A sprung wheel drive slides on two upright shafts. This piece ties their tops to the robot's side wall and takes the spring's push. Datum: the piece's underside, midway between the shafts.

- Shafts: 12 mm, 110 mm apart, parallel to the wall, ending 8 mm above the datum, with M6 threads in their ends. They must stay parallel.
- Wall: 18 mm from the shafts' plane, with two 7 mm holes, 60 mm apart and 10 mm up.
- At the middle, a hexagon rod, 8 mm across flats, moves up and down through the piece.
- Round it, from below, a plastic spring guide locates with a 13.8 mm spigot, 5 mm long, on top of a 28 mm flange.
- On top, a 28 mm rubber washer needs a flat seat.
- Upward load at the middle: up to 620 N.
- Room away from the wall: 25 mm from the shafts' plane.
- 120 a year.

The shafts' spacing decides whether the drive slides freely, so both seats are milled in one solid block of 6061 bar. A folded bracket wouldn't hold them as closely.

The block is 144 x 32 x 20 mm. Each shaft enters a 12.03 mm seat, 8 mm deep, and an M6 screw from above pulls it home through the remaining 12 mm. Towards the wall the block reaches 18 mm and lies flat against it; away from it 14 mm, inside the 25 mm allowed. The 32 mm width leaves room for M6 threads 16 mm deep from the wall side.

At the middle, a 10.5 mm hole passes the rod, which measures 9.2 mm over its corners. A 14 mm counterbore from below centres the spring guide.

Strength isn't critical. With 620 N on a 110 mm span, and the width less the counterbore, the stress is 620 x 110 / 4 / (18 x 20² / 6) = 14 MPa.

CAD program (build123d, mm):

```python
"""Guide bridge. Origin under the middle of the two guide seats; +x faces the side wall."""

from build123d import *

WALL_X = 161
GEAR_FACE = 128
CARRIER_L = 144
CARRIER_T = 30
GUIDE_D, GUIDE_Y, GUIDE_X = 12, 55, GEAR_FACE + CARRIER_T / 2
BRIDGE_W = 32
BRIDGE_H = 20
BRIDGE_SEAT = 8
BRIDGE_SCREW_Y = 30
SPIGOT_SEAT_D = 14
SPIGOT_L = 5
HANGER_HOLE = 10.5
CLEARANCE = {3: 3.4, 4: 4.5, 5: 5.5, 6: 6.6, 8: 9}
PITCH = {3: 0.5, 4: 0.7, 5: 0.8, 6: 1, 8: 1.25}
UP, DOWN = (0, 0, 1), (0, 0, -1)
BOTH = (1, -1)


def seat(at, way=UP, across=None):
    """The place of a hole or fastener; its z axis points out of the work."""
    return Location(Plane(origin=at, x_dir=across, z_dir=way))


def outline(*points):
    with BuildSketch() as shape:
        with BuildLine():
            Polyline(*points, close=True)
        make_face()
    return shape.sketch


def turned(*points):
    """A solid of revolution about z through these (diameter, z) corners."""
    with BuildPart() as solid:
        with BuildSketch(Plane.XZ):
            add(outline(*[(d / 2, z) for d, z in points]))
        revolve(axis=Axis.Z)
    return solid.part


def make_plate(length, width, thick, radius):
    with BuildPart() as plate:
        with BuildSketch():
            RectangleRounded(length, width, radius)
        extrude(amount=thick)
    return plate.part


def tapped_hole(size, thread):
    """A blind tapped hole below z = 0: the thread at its major diameter, and the drill's run-on."""
    core, deep = round(size - PITCH[size], 1), thread + 3 * PITCH[size]
    return turned((0, 0), (size, 0), (size, -thread), (core, -thread), (core, -deep), (0, -deep - 0.3 * core))


GUIDE_THREAD = 16
GUIDE_SEAT_D = GUIDE_D + 0.03

back = WALL_X - GUIDE_X
with BuildPart() as bridge:
    with Locations((back - BRIDGE_W / 2, 0)):
        add(make_plate(BRIDGE_W, CARRIER_L, BRIDGE_H, 2))
    with Locations([(0, y * GUIDE_Y) for y in BOTH]):
        add(turned((0, 0), (GUIDE_SEAT_D + 1, 0), (GUIDE_SEAT_D, 0.5), (GUIDE_SEAT_D, BRIDGE_SEAT), (0, BRIDGE_SEAT)), mode=Mode.SUBTRACT)
        Hole(CLEARANCE[6] / 2)
    with Locations(seat((0, 0, 0), DOWN)):  # it centres the spring's guide round the hanger
        CounterBoreHole(HANGER_HOLE / 2, SPIGOT_SEAT_D / 2, SPIGOT_L + 0.5)
    with Locations([seat((back, y * BRIDGE_SCREW_Y, BRIDGE_H / 2), (1, 0, 0)) for y in BOTH]):
        add(tapped_hole(6, GUIDE_THREAD), mode=Mode.SUBTRACT)

result = bridge.part
```
